This plate is the underside of a small quadcopter's arm clamp, and it carries the feet of the camera's side plates. Dimensions are in mm from the frame's centre, nose toward -x.

- Four arm roots lie on its upper face, round a slim key 35 long that lies across the frame's centre. Their inner ends, the tongues, meet in pairs on the centre line, 3.5 to 11.5 ahead of and behind the centre. M3 threads above them stand at (±7, ±19) and (±15.25, ±15.25).
- Side plates stand over it with M3 threads at (-66, ±12.3) and (-25.5, ±12.3); two posts have theirs at (24.3, ±14.3).
- A spare board pattern needs M2 passage at (±10, ±10).
- At full thrust each arm's inner end presses down with about 51 N.
- The upper face is 7 above the ground. Everything below it, screw heads included, must stay 2 clear of the ground.
- It meets grass, dust and knocks.
- 1,500 a year.

The plate must close the clamp, reach forward to the camera's feet and stay shallow. I rout it from 3 mm carbon-epoxy laminate in 3K twill, which leaves 4 mm beneath it. Button heads 1.65 high at the feet and posts still clear the ground by 2.35 mm.

The eight clamp holes are countersunk for M3 heads, to 6.72 across and 1.76 deep, so those screws centre themselves and end flush. All other M3 holes are a plain 3.2. With the belly up on the router, countersinks and outline are cut in one setting.

Under the rear arm roots the outline grows two ears, because the post screws at x = 24.3 would otherwise have nothing under their heads. Four slanted windows lighten the nose, and three more lie near the centre between the screw places. Their corners have radii of 1 mm or more for the cutter.

The part in build123d (millimetres):

```python
"""Nose plate. Z = 0 is its underside, 4 above the ground."""

from build123d import *

PLATE_T = 3
M3_CLEAR = 3.2
M2_CLEAR = 2.2
STACK = 30.5  # flight controller and speed controller, 30.5 x 30.5 M3
MINI_STACK = 20  # second board pattern, 20 x 20 M2
ARM_SCREW = (7, 19)
POST_X = 24.3  # the two posts, behind the centre
POST_Y = 14.3
LEG_X = 25.5  # the side plates' rear screws, ahead of the centre
CAMERA_W = 20  # between the camera's side plates (cheeks)
CHEEK_T = 4.6
CHEEK_Y = (CAMERA_W + CHEEK_T) / 2
FOOT_X = -66
CLAMP_X = 29.3
TONGUE_X = 11.5
CLAMP_EDGE = [(-13.5, 26.4, 4), (0, 22.8, 30), (13.5, 26.4, 4)]
NOSE_OUTLINE = [(-69.5, 7, 2), (-72.5, 9.5, 1.5), (-72.5, 15, 1.5), (-62, 17.4, 3), (-56, 14, 8), (-47.5, 14, 10),
                (-41, 16.8, 4), (-CLAMP_X, 17.6, 3), *CLAMP_EDGE, (19.5, 19, 4),
                (28.3, 17, 3), (28.3, 11, 3), (19.5, 9.3, 3), (TONGUE_X, 1.5, 2)]
NOSE_WINDOWS = [[(-62.5, 3.3, 1), (-50.5, 3.3, 1), (-48, 8, 1), (-58.5, 8, 1)],
                [(-46, 3.3, 1), (-34.5, 3.3, 1), (-31, 8, 1), (-40.5, 8, 1)]]
BELLY_WINDOW = [(-12, 2, 1.5), (-18.8, 8.8, 2), (-24.5, 8, 2)]  # between the front tongues
KEY_WINDOW = [(-3.3, 4, 1.5), (3.3, 4, 1.5), (7.3, 7.8, 2), (7.3, 13, 2), (-7.3, 13, 2), (-7.3, 7.8, 2)]  # under the gaps between the key and the arm roots
SUNK_HEAD_D = 6.72


def mirrored(corners):
    return [(x, -y, *r) for x, y, *r in reversed(corners)]


def whole(half):
    return half + [c for c in mirrored(half) if c[1] != 0]


def pair(x, y):
    return [(x, y), (x, -y)]


def four(x, y, centre=0):
    return pair(centre - x, y) + pair(centre + x, y)


def profile(corners, radius=0):
    """A face with rounded corners, facing +Z."""
    if sum(a[0] * b[1] - a[1] * b[0] for a, b in zip(corners, corners[1:] + corners[:1])) < 0:
        corners = corners[::-1]
    with BuildSketch(mode=Mode.PRIVATE) as sketch:
        with BuildLine():
            FilletPolyline([c[:2] for c in corners], radius=[c[2] if len(c) > 2 else radius for c in corners], close=True)
        make_face()
    return sketch.sketch


STACK_SCREWS = four(STACK / 2, STACK / 2)
ARM_SCREWS = four(*ARM_SCREW)
LEG_SCREWS = pair(-LEG_X, CHEEK_Y)
MIDDLE_POSTS = pair(POST_X, POST_Y)
FOOT_SCREWS = pair(FOOT_X, CHEEK_Y)
MINI_HOLES = four(MINI_STACK / 2, MINI_STACK / 2)


def both_sides(windows, radius=0):
    return [profile(c, radius) for w in windows for c in (w, mirrored(w))]


def from_below(points, z):
    return [Location((*p, z), (180, 0, 0)) for p in points]


with BuildPart() as plate:
    with BuildSketch():
        add(profile(whole(NOSE_OUTLINE)))
        add([*both_sides([*NOSE_WINDOWS, KEY_WINDOW]), profile(whole(BELLY_WINDOW))], mode=Mode.SUBTRACT)
    extrude(amount=PLATE_T)
    with Locations(from_below(STACK_SCREWS + ARM_SCREWS, 0)):
        CounterSinkHole(M3_CLEAR / 2, SUNK_HEAD_D / 2, counter_sink_angle=90)
    with Locations(LEG_SCREWS + MIDDLE_POSTS + FOOT_SCREWS):
        Hole(M3_CLEAR / 2)
    with Locations(MINI_HOLES):
        Hole(M2_CLEAR / 2)

result = plate.part
```
